- Two thin half shells meet in front of a drone's front lift motor. This piece holds their noses together, and keeps them from being pressed onto the turning motor.
- Datum: the motor's axis, and the top face of its aluminium mounting plate.
- The plate's front edge is an arc of 33 mm radius about the axis. It is free on top, except for screw heads 7 mm across at 17.7 mm ahead and 17.7 mm to each side.
- Motor: 72 mm across, its top 5 mm below the datum face.
- One 2.9 mm tapping screw, 9.5 mm long, comes through each shell, 45 mm ahead of the axis and 1.5 mm below the datum face. The shells' curved outside lies about 29 mm from the middle there; their wall is 1.4 mm.
- Light handling loads, vibration, rain. 120 a year.

The piece has to reach from a flat plate to two curved, sloping shells. Nylon powder printing gives those end faces directly, and 120 a year don't justify a mould.

A crossbar, 14 mm long and 13 mm high, runs from shell to shell. Its ends follow their insides with 0.15 mm to spare, so the screws pull the shells against a solid stop. It ends 2 mm ahead of the motor, and a knock on the nose stops at the bar.

From its top a tongue, 32 mm wide and a little over 4 mm thick, reaches back over the plate and is bonded there. It overlaps by 10 mm in the middle, and stops about 2 mm short of the screw heads.

The pilot holes are 2.3 mm for the 2.9 mm tapping screws, and stand square to the shell, so the heads lie flat. Each is about 9 mm deep in the nylon, more than the screw reaches.

CAD program (CadQuery, mm):

```python
"""Pod nose."""

import math
import cadquery as cq

FIT = 0.15  # bond line on the plate, and gap inside the shells
SKIRT_DRAFT = 0.15  # slope of a mould's wall beyond the trim line
PILOT = {2.2: 1.8, 2.9: 2.3}  # pilot holes for tapping screws
BOOM_WALL = 1.4
BOOM_LEAN = 0.04
MOTOR_X = (165, 1283)
STUB_FRONT = 626
BOOM = [  # x, bottom, top, half width, fullness
    (82, -30, -24, 3, 2), (85, -35, -19, 8, 2), (93, -41, -13, 15, 2), (118, -48, -1, 31, 2.1), (165, -51, 12, 44, 2.3),
    (210, -50, 19, 38, 2.6), (260, -50, 21, 28, 3), (320, -50, 23, 26, 3.4), (375, -43, 26, 25, 3.5), (440, -31, 28, 24, 3.5),
    (520, -30, 31, 24, 3.5), (630, -33, 31, 24, 3.5), (820, -35, 31, 24, 3.5), (1000, -38, 28, 24, 3.5), (1120, -42, 26, 25, 3.5),
    (1195, -45, 26, 26, 3.4), (1243, -47, 29, 39, 3.1), (1283, -47, 33, 47, 3), (1323, -46, 30, 39, 3.1), (1375, -43, 27, 26, 3.4),
    (1450, -41, 27, 25, 3.5), (1540, -31, 27, 24, 3.3), (1600, -28, 27, 24, 3), (1680, -33, 26, 24, 2.7), (1780, -38, 26, 24, 2.4),
    (1880, -35, 27, 24, 2.2), (1928, -31, 27, 23, 2.1), (1950, -23, 19, 16, 2), (1959, -13, 9, 9, 2), (1962, -5, 1, 3, 2)]
TUBE = 25
PLATE_T = 5
MOTOR_TOP = -TUBE / 2 - PLATE_T
POD_SCREW = (120, -14)


def running(steps):
    """The distance run at the start and after each step."""
    run = [0]
    for step in steps:
        run.append(run[-1] + step)
    return run


def step_at(run, s):
    """The index of the step that holds the distance s."""
    return sum(r <= s for r in run) - 1


def eased(rows, step):
    """Rows at even steps, on curves that pass through the given ones and never overshoot them."""
    steps = [math.hypot(b[0] - a[0], max(abs(v - u) for u, v in zip(a[1:], b[1:]))) for a, b in zip(rows, rows[1:])]
    rates = [[(v - u) / h for u, v in zip(a, b)] for a, b, h in zip(rows, rows[1:], steps)]
    slopes = [rates[0], *([2 * p * q / (p + q) if p * q > 0 else 0 for p, q in zip(a, b)] for a, b in zip(rates, rates[1:])), rates[-1]]
    run, count, out = running(steps), round(sum(steps) / step), []
    for i in range(count + 1):
        s = run[-1] * i / count
        k = min(step_at(run, s), len(steps) - 1)
        t, h = (s - run[k]) / steps[k], steps[k]
        out.append([(1 + 2 * t) * (1 - t) ** 2 * a + t * (1 - t) ** 2 * h * p + t * t * (3 - 2 * t) * b + t * t * (t - 1) * h * q
                    for a, b, p, q in zip(rows[k], rows[k + 1], slopes[k], slopes[k + 1])])
    return out


def arch(x, y0, y1, base, crown, n, lean, count=12):
    """Half a section at x, from y0 over the crown to y1. n: 2 an ellipse, 4 nearly square; its sides lean in from the base."""
    middle, half, fine = (y0 + y1) / 2, (y1 - y0) / 2, []
    lean = min(lean * abs(crown - base), 0.4 * half)
    for k in range(401):
        t = math.pi * k / 400
        r = math.sin(t) ** (2 / n) if 0 < k < 400 else 0
        fine.append(complex(middle - (half - lean * r) * math.copysign(abs(math.cos(t)) ** (2 / n), math.cos(t)), base + (crown - base) * r))
    run = running(abs(b - a) for a, b in zip(fine, fine[1:]))
    spots = [(step_at(run, s), s) for s in (run[-1] * k / count for k in range(1, count))]
    even = [fine[0], *(fine[i] + (fine[i + 1] - fine[i]) * (s - run[i]) / (run[i + 1] - run[i]) for i, s in spots), fine[-1]]
    return [cq.Vector(x, p.real, p.imag) for p in even]


def inset(grid, depth):
    """The grid moved inward by depth. Its first and last sections stay flat."""
    def way(line, k):
        if k == 0:
            return line[1] * 4 - line[0] * 3 - line[2]
        if k == len(line) - 1:
            return line[k] * 3 - line[k - 1] * 4 + line[k - 2]
        return line[k + 1] - line[k - 1]

    normals = [[way(row, j).cross(way([r[j] for r in grid], i)).normalized() for j in range(len(row))] for i, row in enumerate(grid)]
    row, j = grid[len(grid) // 2], len(grid[0]) // 2
    sign = math.copysign(depth, normals[len(grid) // 2][j].dot((row[0] + row[-1]) * 0.5 - row[j]))
    out = [[p + n * sign for p, n in zip(row, ways)] for row, ways in zip(grid, normals)]
    for i in (0, -1):
        across = (grid[i][j] - grid[i][0]).cross(grid[i][-1] - grid[i][0]).normalized()
        out[i] = [p + across * (out[i][j] - p).dot(across) for p in out[i]]
    return out


def curve(points):
    return cq.Edge.makeSpline(points, parameters=list(range(len(points))))


def half_body(grid, floor):
    """The solid under a grid of half sections, with a drafted skirt that runs on to z = floor."""
    wires = []
    for row in grid:
        span = row[-1] - row[0]
        out = cq.Vector(span.x, span.y, 0).normalized() * SKIRT_DRAFT
        feet = [cq.Vector(p.x, p.y, floor) + out * (way * abs(floor - p.z)) for p, way in ((row[-1], 1), (row[0], -1))]
        wires.append(cq.Wire.assembleEdges([
            curve(row),
            cq.Edge.makeLine(row[-1], feet[0]),
            cq.Edge.makeLine(feet[0], feet[1]),
            cq.Edge.makeLine(feet[1], row[0]),
        ]))
    return cq.Solid.makeLoft(wires)


def boom_rows():
    rows = eased(BOOM, 5)
    return [r for k, r in enumerate(rows) if min(k, len(rows) - 1 - k) in (0, 1, 2, 4, 7, 11) or 11 < k < len(rows) - 15 and k % 4 == 3]


def boom_grid(x0, x1):
    return [arch(x, z0, z1, 0, w, n, BOOM_LEAN) for x, z0, z1, w, n in boom_rows() if x0 - 42 < x < x1 + 42]


def boom_half(x0, x1, depth=0, floor=-20):
    """The left half of a boom from x0 to x1."""
    grid = inset(boom_grid(x0, x1), depth) if depth else boom_grid(x0, x1)
    # turns a half body with its crown along z into the left half of a boom
    return half_body(grid, floor - 2 * depth).rotate(cq.Vector(0, 0, 0), cq.Vector(1, 0, 0), 90)


FRONT_SHELL = (0, STUB_FRONT - FIT)


def pod_seat():
    """Where the left front shell is screwed to the pod's nose: the spot, and the way outward."""
    x, z = POD_SCREW
    shell = boom_half(*FRONT_SHELL)
    inside = cq.Edge.makeLine(cq.Vector(x, -100, z), cq.Vector(x, 0, z)).intersect(shell)
    hit = min(inside.Vertices(), key=lambda v: v.Y)
    face = min(shell.Faces(), key=lambda f: f.distance(hit))
    spot = cq.Vector(hit.X, hit.Y, hit.Z)
    return spot, face.normalAt(spot)


def make_pod_nose():
    """Bonded on the front motor's plate: it holds the shells' noses together, and off the motor's bell.

    x runs aft and z up. The motor's axis is at x = 165, y = 0, and the plate's top face at z = -12.5."""
    (x, z), plate = POD_SCREW, MOTOR_TOP + PLATE_T + FIT
    spot, normal = pod_seat()
    pilot = cq.Solid.makeCylinder(PILOT[2.9] / 2, 22, spot - normal * 11, normal)
    tongue = (
        cq.Workplane("XZ")
        .moveTo(x, plate)
        .rect(MOTOR_X[0] - 23 - x, z + 6 - plate, centered=False)
        .extrude(16)
    )
    return (
        cq.Workplane("XZ")
        .moveTo(x - 7, z - 7)
        .rect(14, 13, centered=False)
        .extrude(100)
        .union(tongue)
        .intersect(cq.Workplane(obj=boom_half(*FRONT_SHELL, BOOM_WALL + FIT)))
        .cut(cq.Workplane(obj=pilot))
        .mirror("XZ", union=True)
    )


result = make_pod_nose()
```
